- Carries the cable grip at the end of a resistor housing and earths the housing.
- Datum: panel surface, at the middle of the housing's end face; x into the housing.
- Housing: side faces at y = ±34 in channels 11.6 mm high, centred on z = 7.5; M4 threads at x = 32.5. Washer and head take 4.5 mm and must stay within y = ±40. The corners are notched 2.5 x 1.5 mm, 11.4 high.
- Cable on z = 7.5. Its bush, laid in from above, has an 8 mm neck and an outer flange against x = -33.5.
- Cable clamp: M3 weld studs at x = -24.5, y = ±10.5, on a seat at z = 4.4. Earth stud: x = -15.5, y = 14, z = 2.
- Lid: 41 mm inside, 0.2 mm play a side, top inside at z = 15. Its 2 mm tabs push in at x = -30.25 and -7.75, z about 11.
- 100 N pull along the cable; wet; 20,000 a year.

One folded sheet can be floor, walls and both fixings, so I stamp it from 304 in a progressive die. The channels leave 6 - 4.5 = 1.5 mm for the sheet.

Each side wall turns outward at the housing's end and then runs along the channel as a strap 11 mm wide. The straps are centred on cable height, so the pull does not tip the box. Each steps 15.4 mm sideways under 50 N. With both ends of the step held square, the wall beside a lid window, 8 mm high there, sees 50 x 15.4 / 2 / 3 = 128 MPa; it yields at about 205.

A slot of 8.5 x 4.6 mm takes up the tolerance at each screw.

A long relief parts wall and floor near the knee and runs out into the strap's edge without a notch. The floor is pressed up into a bridge as the clamp's seat. The end wall has an open 8 mm slot, and windows of 2.8 x 2.4 mm take the tabs.

CAD program (build123d, mm):

```python
"""Box base."""

import math
from build123d import *

WIDTH = 80
HEIGHT = 15
BODY_W = 68
BOX_L, BOX_W, BOX_H, BOX_GAP = 35, 42, 15.5, 0.3
LID_L = BOX_L - BOX_GAP
LID_T, LID_PLAY = 0.5, 0.2  # it drops over the base with this play on each side
LID_X = -BOX_GAP - LID_L / 2
LID_NOTCH = 2.7
TAB_PITCH = 22.5
TAB_DROP = 4.3
TAB_X = -LID_NOTCH / 2  # the middle of a skirt, from the middle of the lid
BASE_T, BASE_Z = 1.5, 0.5  # the floor stays clear of the panel
BASE_W, FLOOR_Z = BOX_W - 2 * (LID_T + LID_PLAY), BASE_Z + BASE_T
WALL_Z = BOX_H - 2 * LID_T + math.sqrt(LID_PLAY * (2 * LID_T - LID_PLAY))  # the side walls bear the lid in its bends
BASE_RELIEF, KNEE_RELIEF_W, KNEE_RELIEF_R = 0.5, 10, 1.5  # the long relief runs out into the strap's edge, so that the knee has no notch
CATCH_W, CATCH_H, CATCH_R = 2.8, 2.4, 0.3
CATCH_Z = BOX_H - TAB_DROP - LID_PLAY + LID_T * (math.sqrt(0.5) - 0.5) - CATCH_H / 2  # each tab is bent round its window's upper edge
STRAP_W, STRAP_END, STRAP_R, SLOT_W, SLOT_L, SLOT_X = 11, 40.5, 1, 4.6, 8.5, 34
STRAP_PLAY = 0.2  # at the knee; it runs out toward the screw
STRAP_SLOPE = STRAP_PLAY / (SLOT_X + BASE_T / 2)
BUSH_FLANGE_T = 1
BUSH_NECK_D = 8
BASE_X = -BOX_L + LID_T + BUSH_FLANGE_T
GRIP_X, GRIP_W, GRIP_H = -24.5, 8, 6.2  # saddle and bridge squeeze jacket and folded braid, 7.4 across, by 16%
BRIDGE_L, BRIDGE_Z = 30.5, (HEIGHT - GRIP_H) / 2
AXIS_Z = HEIGHT / 2
UP = (Align.CENTER, Align.CENTER, Align.MIN)
ON_EDGE = (Align.CENTER, Align.MIN)


def folded(corners, t, radii=None):
    """Section of a sheet whose middle runs through the corners; inside radii are one thickness, or as listed."""
    with BuildSketch() as section:
        with BuildLine():
            FilletPolyline(*corners, radius=[r + t / 2 for r in radii] if radii else 1.5 * t)
        trace(line_width=t)
    return section.sketch


def channel(width, left, right, t):
    """Section of a folded channel by its outside sizes, standing on its back."""
    half = (width - t) / 2
    return folded([(-half, left), (-half, t / 2), (half, t / 2), (half, right)], t)


t = BASE_T
bend_z, neck = BASE_Z + 2 * t, -2 * t - KNEE_RELIEF_W
with BuildPart() as base:
    with BuildSketch(Plane.XY.offset(AXIS_Z)):
        wall_y, knee_y = (BASE_W - t) / 2, (BODY_W + t) / 2 + STRAP_PLAY
        tip = (STRAP_END, knee_y - STRAP_SLOPE * (STRAP_END + t / 2))
        add(folded([(-3 * t, wall_y), (-t / 2, wall_y), (-t / 2, knee_y), tip], t))
    extrude(amount=STRAP_W / 2, both=True)
    fillet(base.faces().sort_by(Axis.X)[-1].edges().sort_by(SortBy.LENGTH)[:2], STRAP_R)
    with Locations((neck + KNEE_RELIEF_W / 2, wall_y, 0)):
        Box(KNEE_RELIEF_W, t, WALL_Z, align=UP)
    mirror(about=Plane.XZ)
    with BuildSketch(Plane.YZ.offset(BASE_X)), Locations((0, BASE_Z)):
        add(channel(BASE_W, WALL_Z - BASE_Z, WALL_Z - BASE_Z, t))
    extrude(amount=neck - BASE_X)
    with BuildSketch(Plane.XZ) as reliefs:  # at both ends of the walls' bends
        top = bend_z + KNEE_RELIEF_R
        Polygon((neck, 0), (-2 * t, 0), (-2 * t, AXIS_Z - STRAP_W / 2), (neck + 2 * KNEE_RELIEF_R, top), (neck, top), align=None)
        fillet(reliefs.vertices().group_by(Axis.Y)[-1], KNEE_RELIEF_R)
        with Locations((BASE_X + t, 0)):
            Rectangle(2 * t, bend_z + BASE_RELIEF, align=ON_EDGE)
    extrude(amount=BOX_W / 2, both=True, mode=Mode.SUBTRACT)
    with BuildSketch(Plane.XZ):
        add(folded([(BASE_X + t / 2, BOX_H - 2 * LID_T), (BASE_X + t / 2, BASE_Z + t / 2), (-BOX_GAP, BASE_Z + t / 2)], t))
    extrude(amount=BASE_W / 2 - 2 * t, both=True)
    for z, mode in ((FLOOR_Z, Mode.ADD), (BASE_Z, Mode.SUBTRACT)):  # the bridge under the cable
        with BuildSketch(Plane.YZ.offset(GRIP_X)), Locations((0, z)):
            Trapezoid(BRIDGE_L, BRIDGE_Z - FLOOR_Z, 45, align=ON_EDGE)
        extrude(amount=GRIP_W / 2, both=True, mode=mode)
    with BuildSketch(Plane.XZ):
        with Locations((SLOT_X, AXIS_Z)):
            SlotOverall(SLOT_L, SLOT_W)
        with Locations((LID_X + TAB_X, CATCH_Z)), GridLocations(TAB_PITCH, 0, 2, 1):
            RectangleRounded(CATCH_W, CATCH_H, CATCH_R)
    extrude(amount=WIDTH / 2, both=True, mode=Mode.SUBTRACT)
    with BuildSketch(Plane.YZ.offset(BASE_X)):  # the bush is laid in from above
        SlotCenterPoint((0, BOX_H), (0, AXIS_Z), BUSH_NECK_D)
    extrude(amount=t, mode=Mode.SUBTRACT)

result = base.part
```
